A robot's upper arm is hollow, and eight motor and encoder cables run inside it. They enter by one window and leave by another. Each window needs a cover that holds a cable gland.
- Window: about 90 x 130 with round ends, in a flat pad at least 118 x 158; four tapped M6 at 92 x 132.
- Gland: split in two, flange 62 square and 7 thick, four M5 screws at 48 x 48, with a lining bush that needs a 40 mm hole.
- The thickest cable is 14 mm. All cables come with their plugs already fitted, and the plugs pass the window but not the gland.
- Behind the cover the cables turn along the arm, so they need room toward one end of the window.
- No access from inside the arm.
- Two per robot, 600 a year.

The plugs decide the shape. A closed hole would force them through its 40 mm, and the largest is 46 mm across, so I cut a keyhole: a 40 mm hole with a 16 mm slot to the nearest edge. The plugs go through the open window, the cables slip sideways into the slot, and then the cover and the split gland close round them.

The hole sits 34 mm off centre. The gland's flange then ends level with the end of the window, and the rest of the window's length is free for the cables' bend. Beyond the flange the slot lies over the solid pad, but under the flange an open slot would leave a gap of 16 x 6 mm that leads sideways into the arm. So I fill each slot with a block of NBR rubber, 17 x 6 mm and 22 mm long, which is the way from the hole to the cover's edge. It is pressed in from outside, flush with that edge, when the cover is on and before the gland is. It grips by its extra 1 mm of width; its outer half rests on the pad, and the gland's flange covers its inner half.

I laser cut the cover from 6 mm mild steel, 112 x 152. That thickness gives the gland's M5 screws six turns in the sheet, since no nut can be held behind it: they are 12 mm long and reach 5 mm past the flange, for 14 mm ones would strike the pad. It also keeps the slotted end stiff. The same piece, turned round, fits the other window.

CAD program (build123d, mm):

```python
"""Window cover."""

import math
from collections import namedtuple
from types import SimpleNamespace as Sizes
from build123d import *

Holes = namedtuple("Holes", "way spots face d depth thread sink reamed pitch", defaults=(0, None, False, 0))
PITCH = {3: 0.5, 4: 0.7, 5: 0.8, 6: 1, 8: 1.25, 10: 1.5, 12: 1.75, 14: 2, 16: 2}  # ISO 261
CLEAR = {3: 3.4, 4: 4.5, 5: 5.5, 6: 6.6, 8: 9, 10: 11, 12: 13.5, 14: 15.5, 16: 17.5}  # ISO 273
TAP_DRILL = {3: 2.5, 4: 3.3, 5: 4.2, 6: 5, 8: 6.8, 10: 8.5, 12: 10.2, 14: 12, 16: 14}
DOWEL = (8, 16)  # ISO 2338; one clocks each link on the one before
GAUGE = (4, 6)  # a reamed hole on each side of every joint but J6; the two pins of the setting gauge go in when the joint is at zero
ZERO_SLOT = (8, 3)
CENTRE = (0, 0)


def sense(way):
    return -1 if way[0] == "-" else 1


def ring(d, count, start=0, at=CENTRE):
    return arc(d, [start + 360 * k / count for k in range(count)], at)


def arc(d, angles, at=CENTRE):
    return [(at[0] + d / 2 * math.cos(math.radians(a)), at[1] + d / 2 * math.sin(math.radians(a))) for a in angles]


def grid(across, up, at=CENTRE):
    return sorted({(at[0] + i * across / 2, at[1] + j * up / 2) for i in (-1, 1) for j in (-1, 1)})


def tapped(way, spots, face, size, length, through=0):
    return Holes(way, spots, face, TAP_DRILL[size], through or length + 3 * PITCH[size], (size, through or length))


def clear(way, spots, face, size, depth, sink=None):
    return Holes(way, spots, face, CLEAR[size], depth, 0, sink)


def port(way, spots, face, depth, length=0):
    """A grease hole, M10 x 1."""
    return Holes(way, spots, face, 9, depth, (10, length or depth), pitch=1)


def dowel_hole(way, at, face, pressed=False, play=0.5):
    """Reamed where the dowel is pressed in; drilled clear in the link that it clocks."""
    return Holes(way, [at], face, DOWEL[0] + (0 if pressed else play), DOWEL[1] / 2 + 1, reamed=pressed)


def gauge_hole(way, at, face):
    return Holes(way, [at], face, *GAUGE, reamed=True)


ELBOW_OFFSET = 250
FOREARM = 1647
J4_LINE = (0, ELBOW_OFFSET)
Shares = namedtuple("Shares", "case carrier bearing disc seal gear")  # kg
BASE_RV = Sizes(length=125, body=460, rear=460, flange=536, front=90, back=110, carrier=400, bore=138, screw=14, screws=ring(490, 20, 45), outputs=[(16, ring(340, 18, 10), 30)], dowel=(170, 0), kg=Shares(18.5, 54, 4.8, 15, 0.3, 5))
ROLL_RV = Sizes(length=73, body=200, rear=200, flange=250, front=19, back=40, carrier=176, bore=73, screw=10, screws=ring(228, 14), outputs=[(12, ring(136, 12, 15), 18)], dowel=(68, 0), kg=Shares(5.4, 7.6, 0.7, 1.8, 0.025, 6.1))
M23 = Sizes(thread=(23, 1, 10), d=28, high=36, tail=20, out=24, reach=26)
MID_MOTOR = Sizes(side=130, length=145, cap=(76, 30), plate=14, pilot=110, proud=6, circle=145, screw=8, shaft=22, tip=40, key=(6, 2.8), end=6, rotor=76, plug=M23, kg=9)
J4_PINION = Sizes(module=2, teeth=22, start=26, end=48, hub=36, journals=(), motor=MID_MOTOR)
J4_WHEEL = Sizes(module=2, teeth=88, start=6, end=26, bore=80, screw=4, screws=ring(70, 12), web=20, dish=148, pilot=12, hub=86, throat=58)  # it caps the end of the input tube
J4_CENTRES = J4_WHEEL.module * (J4_WHEEL.teeth + J4_PINION.teeth) / 2


def motor_holes(way, motor, face, at=CENTRE, length=None, through=0):
    return tapped(way, ring(motor.circle, 4, 45, at), face, motor.screw, length or 2 * motor.screw - 2, through)


CLAMP = Sizes(wide=60, long=32, bore=34, centre=30, pitch=46, seat=25, screw=5)
GLAND = Sizes(flange=62, plate=7, d=50, high=42, bore=34, screw=5, screws=grid(48, 48))
EYE_PLATE = Sizes(reach=142, root=66, eye=80, hole=36, pitch=42, sheet=8, screw=8)
BASE = Sizes(foot=287, rim=283, top=190, clear=6, wall=19, deck=120, under=90, rib=16)
FOOT = Sizes(tip=499, corner=463, wide=208, nose=150, high=52, root=68, hollow=34, rib=22, rib_top=125)
FLOOR_HOLES = grid(720, 560) + grid(560, 720)
BOX = Sizes(face=425, wide=220, low=20, high=160, wall=12, sheet=4)
STOP_POST = Sizes(inner=283, outer=312, wide=60, top=221, shelf=200, back=338)
CRUSH = Sizes(inner=283, outer=306, angle=13, gap=1, strap=336, wide=84, sheet=20, screw=8, screws=grid(0, 48, (325, 0)))
BOX_MID = (0, (BOX.low + BOX.high) / 2)
BOX_BACK = BASE.foot + 2
ENTRY = Sizes(at=(0, 65), size=(147, 58, 17), window=(112, 36), pitch=(130, 32), step=18, screw=5)  # cable entry frame
DRAIN = Sizes(y=-18, z=140, mouth=-259, hose=8, body=14, out=16, reach=20)
FRONT_PAD = Sizes(face=-BASE.foot - 8, wide=72, low=100, high=BASE.top - 4)
HATCH = Sizes(at=(357, 100), wide=124, high=80, window=(96, 68), screw=4, screws=grid(110, 56))  # in the far side of the box; it carries the board
BASE_HOLES = Sizes(
    clamps=Holes("+z", ring(900, 4, 45), FOOT.root, 9, FOOT.root + 8),  # for the fixture
    floor=Holes("+z", FLOOR_HOLES, FOOT.high - 4, 26, FOOT.high, 0, (50, 12)),
    carrier=clear("-z", BASE_RV.outputs[0][1], BASE.under, 16, BASE.deck - BASE.under + 4),
    dowel=dowel_hole("+z", BASE_RV.dowel, BASE.deck),
    buffer=tapped("+z", CRUSH.screws, STOP_POST.shelf, CRUSH.screw, 17),
    hatch=tapped("+y", [(HATCH.at[0] + u, HATCH.at[1] + v) for u, v in HATCH.screws], BOX.wide / 2, HATCH.screw, 0, BOX.wall + 2),
    zero=gauge_hole("-x", (0, FRONT_PAD.high - 12), FRONT_PAD.face + ZERO_SLOT[1]),
    box=tapped("+x", grid(BOX.wide - 20, BOX.high - BOX.low - 20, BOX_MID), BOX.face, 6, 14),
    entry=tapped("+x", grid(*ENTRY.pitch, ENTRY.at), BOX_BACK, ENTRY.screw, 11),
    earth=tapped("+x", [(0, 120)], BOX_BACK, 6, 12),
    hose=Holes("+z", [(DRAIN.mouth + DRAIN.out, DRAIN.y)], BASE.deck - 4, DRAIN.hose + 4, 30),
    drain=port("-x", [(DRAIN.y, DRAIN.z)], FRONT_PAD.face, 38))
SIZE_24 = Sizes(wide=44, high=140, deep=82, window=(36, 112), pitch=(32, 130))
SIZE_10 = Sizes(wide=44, high=93, deep=82, window=(36, 60), pitch=(32, 83))
CONNECTOR = Sizes(spots=[(SIZE_24, (0, 58)), *[(SIZE_10, at) for at in grid(100, 0, (0, 118))]], screw=4)
BOARD = Sizes(wide=64, high=92, thick=1.6, pitch=(54, 82), stand=10)
SADDLE = Sizes(long=100, wide=26, sheet=8, pitch=74, screw=8)
WINDOW_COVER = Sizes(wide=112, high=152, sheet=6, face=-196, gland=(0, 34), bore=40, slot=16, screw=6, pitch=(92, 132))  # the plugged cables slip in by the slot, which a rubber block of 17 x 6 x 22 then fills
POST_PLATE = Sizes(wide=64, reach=52, sheet=6)
ELBOW = Sizes(drum=176, near=-186, far=10, motor_face=15, barrel=135, front=-338, step=-150, rear=13, side=152, far_side=140, nose=-278, rib=13, case=-108, top=390, lobe=178, lug=410, lugs=(-292, -196), wall=14)
J4_OUTPUT = ELBOW.front - ROLL_RV.back
J4_MOTOR = (J4_CENTRES, ELBOW_OFFSET)
J4_CASE = Sizes(d=186, lobe=62, land=216, floor=-26, ports=-18, wall=14, hub=122, throat=87, front=ELBOW.front + 45)
REAR_COVER = Sizes(sheet=20, throat=56, screw=6, screws=arc(201, (55, 105, 155, 205, 255, 305), J4_LINE) + [(140, 326), (112, 177)], dowels=[(-62, 350), (100, 340)])  # it carries the motor
GASKET = Sizes(sheet=0.5, play=0.5)  # under the rear cover, so that it lifts off with its screws; play is added to its holes
J4_COLLAR = Sizes(d=86, plate=6, spigot=64, ring=8, screw=5, screws=ring(75, 4, 45))
J4_RING = Sizes(d=264, long=63, floor=25, hollow=254, spigot=190, rise=7, throat=64, seat=14, port=9)
COVER_HOLES = Sizes(
    rim=clear("+z", REAR_COVER.screws, REAR_COVER.sheet, REAR_COVER.screw, REAR_COVER.sheet + 3),
    dowel=Holes("+z", REAR_COVER.dowels[:1], REAR_COVER.sheet, DOWEL[0], REAR_COVER.sheet + 3, reamed=True),
    motor=motor_holes("+z", MID_MOTOR, REAR_COVER.sheet, J4_MOTOR, 13)._replace(depth=15.5),
    collar=tapped("+z", [(u, ELBOW_OFFSET + v) for u, v in J4_COLLAR.screws], REAR_COVER.sheet, J4_COLLAR.screw, 12))
TUBE = Sizes(root=J4_OUTPUT - J4_RING.floor, tip=-1180, flange=130, collar=95, wall=15, root_grip=38, tip_grip=20, spigot=124, root_circle=236, tip_circle=168)
WRIST_ARM = Sizes(nose=119, tail=106, tail_x=318, front=128, corner=58, seam=103, case=187, floor=152, pocket=91, pocket_x=168, pocket_floor=126, wall=14, collar=96, joint=FOREARM + TUBE.tip, bore=100)
SIDE_COVER = Sizes(sheet=6, screw=5, screws=arc(2 * WRIST_ARM.nose - 14, (90, 135, 180, 225, 270)) + arc(2 * WRIST_ARM.tail - 14, (-90, -45, 0, 45, 90), (WRIST_ARM.tail_x, 0)) + grid(0, 216, (98, 0)) + grid(0, 208, (196, 0)))
ZERO_PLATE = Sizes(at=(-194, 18), face=-98, wide=24, foot=7, reach=26, notch=3, sheet=4, screw=4, screws=grid(0, 12))  # the setting gauge goes from its notch to a dowel hole of the flange
AXES = {"x": Vector(1, 0, 0), "y": Vector(0, 1, 0), "z": Vector(0, 0, 1)}
CUT = Mode.SUBTRACT


def point(axis, at, s):
    return Vector(*at[:"xyz".index(axis)], s, *at["xyz".index(axis):])


def across(axis, s=0):
    return {"x": Plane.YZ.offset(s), "y": Plane.XZ.offset(-s), "z": Plane.XY.offset(s)}[axis]


def facing(way, s, at=CENTRE, turn=0):
    """The place of a piece whose z looks along way."""
    return Location(Plane(point(way[1], at, s), AXES["y" if way[1] == "x" else "x"], AXES[way[1]] * sense(way))) * Rot(0, 0, turn)


def corners(points):
    """A closed path through corners (u, v) or (u, v, radius): for each corner its start, middle and end."""
    path = []
    for before, here, after in zip(points[-1:] + points[:-1], points, points[1:] + points[:1]):
        p, r = complex(*here[:2]), here[2] if len(here) > 2 else 0
        a, b = ((q - p) / abs(q - p) for q in (complex(*before[:2]), complex(*after[:2])))
        half = math.acos(max(-1, min(1, (a / b).real))) / 2
        path.append((p + a * r / math.tan(half), p + (a + b) / abs(a + b) * r * (1 / math.sin(half) - 1), p + b * r / math.tan(half)) if r else (p, p, p))
    return path


def belt(*circles):
    """A closed path anticlockwise round circles (u, v, radius); a negative radius is a hollow, 0 a corner."""
    leaves = []
    for (u, v, r), (p, q, s) in zip(circles, circles[1:] + circles[:1]):
        leaves.append(math.atan2(q - v, p - u) - math.acos((r - s) / math.hypot(p - u, q - v)))
    path = []
    for (u, v, r), start, end in zip(circles, leaves[-1:] + leaves[:-1], leaves):
        sweep = (end - start) % math.tau if r > 0 else -((start - end) % math.tau)
        path.append(tuple(complex(u, v) + r * complex(math.cos(start + sweep * f), math.sin(start + sweep * f)) for f in (0, 0.5, 1)))
    return path


def oblong(wide, high, at=CENTRE, r=0):
    return corners([(at[0] + i * wide / 2, at[1] + j * high / 2, r) for i, j in ((-1, -1), (1, -1), (1, 1), (-1, 1))])


def span(u0, u1, v0, v1, r=0):
    return oblong(abs(u1 - u0), abs(v1 - v0), ((u0 + u1) / 2, (v0 + v1) / 2), r)


def sketch(path):
    edges = []
    for (a, m, b), (c, _, _) in zip(path, path[1:] + path[:1]):
        if abs(b - a) > 1e-6:
            edges.append(Edge.make_three_point_arc(*((p.real, p.imag) for p in (a, m, b))))
        if abs(c - b) > 1e-6:
            edges.append(Edge.make_line((b.real, b.imag), (c.real, c.imag)))
    return Face(Wire(edges))


def slab(axis, path, a, b, mode=Mode.ADD, edge=0):
    """Extrudes a path from a to b; edge rounds both of its faces."""
    solid = Solid.extrude(across(axis, a) * sketch(path), AXES[axis] * (b - a))
    if edge:
        solid = solid.fillet(edge, [e for e in solid.edges() if abs((e @ 0 - e @ 1).dot(AXES[axis])) < 1e-6])
    add(solid, mode=mode)


def boss(axis, d, a, b, spots=(CENTRE,), mode=Mode.ADD, bore=0):
    with BuildSketch(across(axis, a)) as circles:
        with Locations(*spots):
            Circle(d / 2)
            if bore:
                Circle(bore / 2, mode=CUT)
    extrude(circles.sketch, abs(b - a), AXES[axis] * math.copysign(1, b - a), mode=mode)


def tool(profile):
    return Solid.revolve(Plane.XZ * sketch(corners(profile)), 360, Axis.Z)


def hole_shape(row):
    """Counterbore above z = 0; thread at its major diameter, drilled depth and drill point below it."""
    size, length = row.thread or (row.d, row.depth)
    top = [(0, row.sink[1] + 1), (row.sink[0] / 2, row.sink[1] + 1), (row.sink[0] / 2, 0), (size / 2, 0)] if row.sink else [(0, 1), (size / 2, 1)]
    pilot = [(row.d / 2, -length), (row.d / 2, -row.depth)] if length < row.depth else []
    return tool([*top, (size / 2, -length), *pilot, (0, -row.depth - 0.3 * row.d)])


def drill(*rows):
    add([facing(row.way, row.face, at) * shape for row in rows for shape in [hole_shape(row)] for at in row.spots], mode=CUT)


def wrist_plan(wall=0):
    return belt((0, 0, WRIST_ARM.nose - wall), (WRIST_ARM.tail_x, 0, WRIST_ARM.tail - wall))


Flat = namedtuple("Flat", "outline sheet rounds windows holes", defaults=((), ()))
CONNECTOR_SCREWS = [p for size, at in CONNECTOR.spots for p in grid(*size.pitch[::-1], at)]
BOARD_SCREWS = grid(*BOARD.pitch[::-1])
POST_CLAMP = grid(CLAMP.pitch, 0, (0, POST_PLATE.reach))
GLAND_SCREWS = [(u + WINDOW_COVER.gland[0], v + WINDOW_COVER.gland[1]) for u, v in GLAND.screws]


def sheet_threads(spots, size, sheet):
    return tapped("+z", spots, sheet, size, 0, sheet + 3)


def keyhole_cover(c=WINDOW_COVER):
    outline, (u, v) = oblong(c.wide, c.high, CENTRE, 10), c.gland
    throat = v + math.sqrt(c.bore ** 2 - c.slot ** 2) / 2
    right, left = ([(complex(u + side * c.slot / 2, c.high / 2),) * 3] for side in (1, -1))
    return outline[:3] + right + [(complex(u + c.slot / 2, throat), complex(u, v - c.bore / 2), complex(u - c.slot / 2, throat))] + left + outline[3:]


def crush_outline(c=CRUSH):
    """Two arms that lie against the post, and the strap behind it."""
    flank, back = STOP_POST.wide / 2 + c.gap, STOP_POST.outer + c.gap
    half = [(c.strap, c.wide / 2, 6), (math.sqrt(c.outer ** 2 - (c.wide / 2) ** 2), c.wide / 2), *arc(2 * c.outer, [c.angle]), *arc(2 * c.inner, [c.angle]), (math.sqrt(c.inner ** 2 - flank ** 2), flank), (back, flank)]
    return corners(half + [(u, -v, *r) for u, v, *r in half[::-1]])


def zero_outline(p=ZERO_PLATE):
    return corners([(p.foot, -p.wide / 2, 3), (p.foot, p.wide / 2, 3), (-p.reach, p.wide / 2, 3), (-p.reach, p.notch), (p.notch - p.reach, 0), (-p.reach, -p.notch), (-p.reach, -p.wide / 2, 3)])


COVER_OUTLINE = belt((*J4_LINE, J4_CASE.land / 2 - 1), (166, 194, 10), (166, 316, 10), (62, 366, 20), (-50, 374, 12), (-94, 332, 12))
FLATS = Sizes(
    crush=Flat(crush_outline(), CRUSH.sheet, (), (), [Holes("+z", CRUSH.screws, CRUSH.sheet, CLEAR[CRUSH.screw] + 1, CRUSH.sheet + 3)]),
    zero_plate=Flat(zero_outline(), ZERO_PLATE.sheet, [(CLEAR[ZERO_PLATE.screw], ZERO_PLATE.screws)]),
    side_cover=Flat(wrist_plan(), SIDE_COVER.sheet, [(CLEAR[SIDE_COVER.screw] + 0.5, SIDE_COVER.screws)]),
    rear_cover=Flat(COVER_OUTLINE, REAR_COVER.sheet, [(REAR_COVER.throat, [J4_LINE, J4_MOTOR])], (), list(vars(COVER_HOLES).values())),
    rear_gasket=Flat(COVER_OUTLINE, GASKET.sheet, [(REAR_COVER.screw + GASKET.play, REAR_COVER.screws), (DOWEL[0] + GASKET.play, REAR_COVER.dowels)], [belt((*J4_LINE, J4_CASE.d / 2), (*J4_MOTOR, J4_CASE.lobe / 2))]),
    box_plate=Flat(oblong(BOX.wide, BOX.high - BOX.low, BOX_MID, 10), BOX.sheet, [(CLEAR[6], BASE_HOLES.box.spots)], [oblong(*size.window[::-1], at, 3) for size, at in CONNECTOR.spots], [sheet_threads(CONNECTOR_SCREWS, CONNECTOR.screw, BOX.sheet)]),
    hatch=Flat(oblong(HATCH.wide, HATCH.high, CENTRE, 6), BOX.sheet, [(CLEAR[HATCH.screw] + 0.3, HATCH.screws)], (), [sheet_threads(BOARD_SCREWS, 3, BOX.sheet)]),
    window_cover=Flat(keyhole_cover(), WINDOW_COVER.sheet, [(CLEAR[WINDOW_COVER.screw] + 0.4, grid(*WINDOW_COVER.pitch))], (), [sheet_threads(GLAND_SCREWS, GLAND.screw, WINDOW_COVER.sheet)]),
    eye_plate=Flat(belt((-12, 5 - EYE_PLATE.root / 2, 5), (84, -EYE_PLATE.root / 2 - 40, -40), (EYE_PLATE.reach, 0, EYE_PLATE.eye / 2), (84, EYE_PLATE.root / 2 + 40, -40), (-12, EYE_PLATE.root / 2 - 5, 5)), EYE_PLATE.sheet, [(EYE_PLATE.hole, [(EYE_PLATE.reach, 0)]), (CLEAR[EYE_PLATE.screw], grid(0, EYE_PLATE.pitch))]),
    saddle=Flat(oblong(SADDLE.wide, SADDLE.long, CENTRE, 8), SADDLE.sheet, [(CLEAR[SADDLE.screw], grid(0, SADDLE.pitch))]),
    post_plate=Flat(span(-POST_PLATE.wide / 2, POST_PLATE.wide / 2, -22, POST_PLATE.reach + 20, 8), POST_PLATE.sheet, [(CLEAR[6], grid(22, 0))], (), [sheet_threads(POST_CLAMP, CLAMP.screw, POST_PLATE.sheet)]))
piece = FLATS.window_cover

with BuildPart() as plate:
    slab("z", piece.outline, 0, piece.sheet)
    for d, spots in piece.rounds:
        boss("z", d, 0, piece.sheet, spots, CUT)
    for window in piece.windows:
        slab("z", window, 0, piece.sheet, CUT)
    if piece.holes:
        drill(*piece.holes)

result = plate.part
```
